A ring magnet has to be fixed to the shaft of a small motor, with a path for its flux inside it. z = 0 is the face of the front spacer.

- Shaft: 7.98 across, runs right through; bonded joint.
- Spacers: 10 across, bearing on both ends, at z = 0 and z = 20.
- Magnet: 22 outside, 18 inside, 19 long, eight poles, about 55 µWb each; glued on from behind, its front end at z = 1.
- Stator bore: 23, so nothing may stand out beyond the magnet.
- Load: 170 N along the axis, from the front spacer to the shaft, and 0.19 N m.
- 5,000 a year, running at up to 4,000 rpm.

The core must carry flux, so it is steel. The rotor's own field hardly changes as it turns, so solid bar will do and sheets aren't needed. Free-cutting 11SMnPb30 is turned in two chuckings.

Between the 8 mm bore and the magnet there is 5 mm of wall. Half a pole's flux through 5 × 19 mm makes about 0.3 T, far from saturation.

A collar 20 across and 1 long stops the magnet at z = 1, so no gauge is needed when it is glued. It stays 1 mm inside the magnet's surface. The magnet's seat is 17.94, which leaves 0.03 all round for adhesive.

The bore bonds over about 490 mm². The 170 N load is then 0.35 N/mm², which is light for a retaining compound. Chamfers of 0.3 at both ends of the bore lead the shaft in.

The part in OpenSCAD (millimetres):

```openscad
// Rotor core.

$fn = 96;

EDGE = 0.3;  // lead-in chamfers
MAGNET_BORE = 18;
MAGNET_L = 19;
CORE_COLLAR_D = 20;
CORE_COLLAR_L = 1;
CORE_D = MAGNET_BORE - 0.06;  // room for the glue
CORE_BORE = 8;
CORE_L = CORE_COLLAR_L + MAGNET_L;

bore = CORE_BORE / 2;
seat = CORE_D / 2;
collar = CORE_COLLAR_D / 2;

module core() {
    rotate_extrude()
        polygon([
            [bore + EDGE, 0],
            [collar, 0],
            [collar, CORE_COLLAR_L],
            [seat, CORE_COLLAR_L],
            [seat, CORE_L - EDGE],
            [seat - EDGE, CORE_L],
            [bore + EDGE, CORE_L],
            [bore, CORE_L - EDGE],
            [bore, EDGE]
        ]);
}

core();
```
